We need a bearing housing for the intermediate shaft of a robot's roll drive. It also has to slide to tension a belt. 600 a year.

Datum is the top of the aluminium floor that it sits in, with x along the belts. The floor is 12 thick. A slot 32.2 wide lets a round body of that size move 3 each way along x. M4 screws come up through slots at y ±23, their heads bearing 10 below the datum; anything above +6 would foul a pulley that turns from +7.

Two 6000 bearings (10 × 26 × 8) carry the shaft. The lower one lies from −15 to −7, the upper from −4 to +4, with a 3 mm spacer between the inner rings. At peak one belt pulls 183 N at +27, and the other 61 N the opposite way at +12.5. Speed is about 1,130 rpm. The bearings are sealed.

Both belts pull above the bearings, so the upper one takes most of the load: (183 × 38 − 61 × 23.5) / 11 = 502 N, before belt tension. The housing is turned in free-cutting steel, because the slot leaves only 3 mm of wall round a 26 mm bearing.

The body is 32 across and reaches from −15 up to a flange on the floor. The flange is 5 thick and 56 across, milled to 34 wide along x, with an M4 thread at each end. Tightening the screws from below clamps it anywhere in its 6 mm of travel.

Inside, a shoulder of 22 bore stands between the outer rings. The upper ring rests on it at −4. Its lower face is at −6.8, which leaves the lower ring 0.2 of play, so the two bearings can't be jammed against each other.

Both seats are H7. The second end is turned in a collet on the finished body to keep them in line. Blackening protects the steel.

CAD program (FreeCAD, mm):

```python
"""Idler holder."""

import math
import FreeCAD as App
import Part
from FreeCAD import Vector

LEAD_IN = 0.5
PLATE_Z = 186
TUB_FLOOR = 12
IDLER_BEARING = (10, 26, 8)
IDLER_SPACER = (14, 3)
IDLER_Z = 183
HOLDER_D = 32
HOLDER_FLANGE_D = 56
HOLDER_FLANGE_T = 5
HOLDER_SCREW_Y = 23
HOLDER_SHOULDER_D = 22
HOLDER_END_PLAY = 0.2


def section(points):
    """The half section (radius, height) of a round piece."""
    corners = [Vector(r, 0, z) for r, z in points]
    return Part.Face(Part.makePolygon(corners + corners[:1]))


def broken(points):
    """The corners (radius, height, chamfer) as a plain outline."""
    outline = []
    for k, (r, z, *edge) in enumerate(points):
        for other in (points[k - 1], points[(k + 1) % len(points)]) if edge else (None,):
            share = edge[0] / math.dist((r, z), other[:2]) if edge else 0
            outline.append((r + (other[0] - r) * share, z + (other[1] - z) * share) if edge else (r, z))
    return outline


HOLDER_SCREWS = [(0, side * HOLDER_SCREW_Y) for side in (-1, 1)]
IDLER_STEP = IDLER_BEARING[2] + IDLER_SPACER[1]
HOLDER_Z = PLATE_Z + TUB_FLOOR
HOLDER_DROP = HOLDER_Z - IDLER_Z
HOLDER_SHOULDER = (IDLER_BEARING[2] + HOLDER_END_PLAY - HOLDER_DROP, IDLER_STEP - HOLDER_DROP)  # it stands between the two outer rings
IDLER_HOLDER = [(IDLER_BEARING[1] / 2, -HOLDER_DROP, LEAD_IN), (HOLDER_D / 2, -HOLDER_DROP, LEAD_IN), (HOLDER_D / 2, 0), (HOLDER_FLANGE_D / 2, 0),
                (HOLDER_FLANGE_D / 2, HOLDER_FLANGE_T), (IDLER_BEARING[1] / 2, HOLDER_FLANGE_T, LEAD_IN), (IDLER_BEARING[1] / 2, HOLDER_SHOULDER[1]),
                (HOLDER_SHOULDER_D / 2, HOLDER_SHOULDER[1]), (HOLDER_SHOULDER_D / 2, HOLDER_SHOULDER[0]), (IDLER_BEARING[1] / 2, HOLDER_SHOULDER[0])]


holder = section(broken(IDLER_HOLDER)).revolve(Vector(0, 0, 0), Vector(0, 0, 1), 360)
width = HOLDER_D + 2
holder = holder.common(Part.makeBox(width, 2 * HOLDER_FLANGE_D, 4 * HOLDER_DROP,
                                    Vector(-width / 2, -HOLDER_FLANGE_D, -2 * HOLDER_DROP)))
for x, y in HOLDER_SCREWS:
    holder = holder.cut(Part.makeCylinder(4 / 2, HOLDER_FLANGE_T, Vector(x, y, 0)))

result = holder
Part.show(result)
```
